Three of an underwater robot's six thrusters need a propeller that blows outward when turning anticlockwise, seen from the outlet; it also runs in reverse. At 2,400 rpm it should give 215 N, and it must stand 260 N and 3 N m in sea water.

Measured outward from the motor housing's face, a 26.6 mm seal boss stands 7 mm high, a 12 mm shaft ends at 99.4 mm, and a 4 × 24 mm cross pin sits in the shaft at 13 mm. A 28 mm cap is screwed on the shaft's end, and the duct's 160 mm bore runs from 23 mm behind the face to 81 mm ahead of it. Three are needed a year.

Three twisted propellers a year don't pay for a mould, and milling the blades would be slow, so they are powder-printed in PA12.

The diameter is 156 mm, which leaves 2 mm to the duct. With a 54 mm hub, 215 N needs a jet of 3.4 m/s; a pitch of 100 mm advances 4 m/s at this speed. The four blades have the same rounded edge front and back, so they also work in reverse. They thin from about 5.5 mm at the hub to 2 mm at the tip. At 65 N a blade, the root bends at about 11 MPa.

The pin lies in a 4.3 mm slot, open towards the motor. Outward flow pushes the slot's closed end onto the pin, and the cap holds the propeller in reverse. At 3 N m the pin presses with about 7 MPa. A recess 29 mm wide and 7 deep runs over the seal boss. The hub is 98 mm long, which leaves 0.4 mm under the cap.

CAD program (CadQuery, mm):

```python
"""Left propeller: z = 0 is the hub's motor end, 1 mm ahead of the motor housing's face, and z points outward.

PROP_Z and PROP_PIN_Z count from 48 mm behind that face.
"""

import math
import cadquery as cq

PROP_BEARING = (12, 24, 6)  # 6901
PROP_SEAL = (12, 22, 7)  # two in tandem, with grease between them
PROP_RECESS = 29
PROP_Z = 49
PROP_PIN_Z = 61
PROP_PIN = (4, 24)
PROP_D, PROP_PITCH, PROP_BOSS, PROP_TIP, PROP_BARREL, PROP_L, BLADE_Z = 156, 100, 54, 32, 42, 98, 12
PROP_COLLAR_D, PROP_COLLAR_L = 36, 16
BLADE_SECTIONS = ((20, 28, 6), (40, 44, 4.5), (60, 58, 3), (80, 66, 2))  # radius, chord, thickness

hand = -1

sections = [
    cq.Workplane("YZ", origin=(radius, 0, BLADE_Z))
    .slot2D(chord, thick, hand * math.degrees(math.atan2(PROP_PITCH, 2 * math.pi * radius)))
    .val()
    for radius, chord, thick in BLADE_SECTIONS
]
blade = cq.Workplane(obj=cq.Solid.makeLoft(sections)).intersect(
    cq.Workplane("XY").circle(PROP_D / 2).extrude(PROP_L, both=True)
)

bore = PROP_BEARING[0] + 0.3
collar_z = PROP_L - PROP_COLLAR_L
propeller = (
    cq.Workplane("XZ")
    .polyline([
        (PROP_BOSS / 2, 0),
        (PROP_BOSS / 2, PROP_BARREL),
        (PROP_TIP / 2, collar_z),
        (PROP_COLLAR_D / 2 - 1.5, collar_z),
        (PROP_COLLAR_D / 2, collar_z + 1.5),
        (PROP_COLLAR_D / 2, PROP_L - 3),
        (PROP_COLLAR_D / 2 - 3, PROP_L),
        (bore / 2, PROP_L),
        (bore / 2, PROP_SEAL[2] + 0.6),
        (bore / 2 + 0.6, PROP_SEAL[2]),
        (PROP_RECESS / 2, PROP_SEAL[2]),
        (PROP_RECESS / 2, 0),
    ])
    .close()
    .revolve(360, (0, 0, 0), (0, 1, 0))
)
for angle in (45, 135, 225, 315):
    propeller = propeller.union(blade.rotate((0, 0, 0), (0, 0, 1), angle))
propeller = propeller.cut(
    cq.Workplane("XY").box(PROP_PIN[1] + 2, PROP_PIN[0] + 0.3, 2 * (PROP_PIN_Z - PROP_Z) + PROP_PIN[0])
)

result = propeller
```
